The fastest wheel in a small servo turns at about 2,900 rpm, driven by a brass 9-tooth motor pinion, module 0.3, 20°, shift 0.4, from 8.85 mm away at a ratio near 5.6. Heights count from the deck: the motor pinion's teeth are whole from 0.2 to 1.5 mm, a fixed bush ends at 0.4, and other gears turn from 1.8 up and want 0.45 mm of air; a wall stands 7.8 mm from the axis, and the wheel is lowered past it. It must be fixed to a brass 11-tooth pinion, module 0.3, shift 0.5, which starts at 0.45, has its lowest 0.9 mm turned down to 3.6 mm, and takes on 0.078 N m when the motor stalls at 14 mNm. The yearly number is 30,000.

There is room for a plain disc only: from 0.55 to 1.35 mm it keeps its air above and below, so it is 0.8 mm thick. The load is light, 0.078 N m / 7.5 mm = 10.4 N. Free-cutting steel suits a thin disc that must stay flat, runs well against the brass motor pinion and needs no hardening.

Fifty teeth give 5.56 : 1. The motor pinion is shifted out by 0.4 at the standard centre distance, so the wheel is shifted in by 0.45, which also leaves a little backlash. Its tips are then 15.33 mm across and pass the wall by 0.13 mm; unshifted teeth, 15.6 mm across, would leave no gap.

The centre hole has the 11-tooth form and is only 0.03 mm tight, because steel squeezes the thin brass pinion inside it. The tooth flanks carry the torque. A countersink on the upper face guides the pinion in. Such flat discs can be hobbed in stacks.

CAD program (build123d, mm):

```python
"""Gear 1 wheel. Its underside is z = 0, which lies 0.55 mm above the deck."""

from collections import namedtuple
from math import acos, cos, degrees, pi, radians, sin, tan
from build123d import *

FINE_EDGE = 0.1
LEAD_IN = 0.3
Teeth = namedtuple("Teeth", "module count shift angle backlash", defaults=(0, 20, 0.02))
WHEEL_1 = Teeth(0.3, 50, -0.45)
PINION_1 = Teeth(0.3, 11, 0.5)
WHEEL_1_Z = 0.55
WHEEL_1_H = 0.8
PINION_1_Z = 0.45
STUB_PRESS = 0.05
FLANK_PRESS = 0.01
Stub = namedtuple("Stub", "d length pilot press", defaults=(STUB_PRESS,))
STUB_1 = Stub(3.6, WHEEL_1_Z + WHEEL_1_H - PINION_1_Z, 3.1, 0.03)  # its thin brass wall takes a lighter press
UP = (Align.CENTER, Align.CENTER, Align.MIN)


def level(z):
    return Plane.XY.offset(z)


def outline(plane, points):
    """A closed polygon on that plane."""
    with BuildSketch(plane) as sketch:
        with BuildLine():
            Polyline(*points, close=True)
        make_face()
    return sketch.sketch


def half_section(*points, x=0):
    """(radius, height) points of a round body whose axis stands at x."""
    return outline(Plane.XZ, [(x + r, z) for r, z in points])


def polar(r, angle):
    return r * cos(angle), r * sin(angle)


def tip_d(t):
    return t.module * (t.count + 2 + 2 * t.shift)


def half_tooth(t, r):
    """Half the angle that a tooth fills at radius r."""
    a = radians(t.angle)
    pitch_r = t.module * t.count / 2
    b = acos(min(1, pitch_r * cos(a) / r))
    thickness = t.module * (pi / 2 + 2 * t.shift * tan(a)) - t.backlash
    return thickness / (2 * pitch_r) + (tan(a) - a) - (tan(b) - b)


def tooth_gaps(t, z=0):
    """The gaps of an involute gear that has a tooth on +X."""
    tip, step = tip_d(t) / 2, pi / t.count
    radii = [tip + t.module * k for k in (-2, -1.5, -1, -0.5, 0.05)]
    flank = [polar(r, step - half_tooth(t, r)) for r in radii]
    other = [(x, -y) for x, y in flank]
    with BuildSketch() as gap:
        with BuildLine():
            Spline(*flank)
            Polyline(flank[-1], (tip + t.module, 0), other[-1])
            Spline(*other)
            ThreePointArc(other[0], (tip - 2.25 * t.module, 0), flank[0])
        make_face()
    with BuildSketch(level(z)) as gaps:
        with PolarLocations(0, t.count, start_angle=degrees(step)):
            add(gap.sketch)
    return gaps.sketch


def toothed_hole(t, stub):
    """Corners of the hole that takes a pinion's stub."""
    inner, outer = (stub.pilot + FINE_EDGE) / 2, (stub.d - stub.press) / 2
    corners = [(inner, -1), (outer, -1), (outer, 0), (outer, 1), (inner, 1)]
    return [polar(r, 2 * pi * k / t.count + side * (half_tooth(t, r) - FLANK_PRESS / r)) for k in range(t.count) for r, side in corners]


def lead_in(z, d, way=1, size=LEAD_IN):
    """Half the section of the countersink of a hole that runs from height z upward (way 1) or downward (-1)."""
    return half_section((0, z), (d / 2 + size, z), (d / 2 - FINE_EDGE, z + way * (size + FINE_EDGE)), (0, z + way * (size + FINE_EDGE)))


def stub_lead_in(z, stub, way):
    return lead_in(z, stub.pilot, way, (stub.d - stub.pilot) / 2)


with BuildPart() as wheel:
    Cylinder(tip_d(WHEEL_1) / 2, WHEEL_1_H, align=UP)
    extrude(tooth_gaps(WHEEL_1), WHEEL_1_H, mode=Mode.SUBTRACT)
    extrude(outline(Plane.XY, toothed_hole(PINION_1, STUB_1)), WHEEL_1_H, mode=Mode.SUBTRACT)
    revolve(stub_lead_in(WHEEL_1_H, STUB_1, -1), mode=Mode.SUBTRACT)

result = wheel.part
```
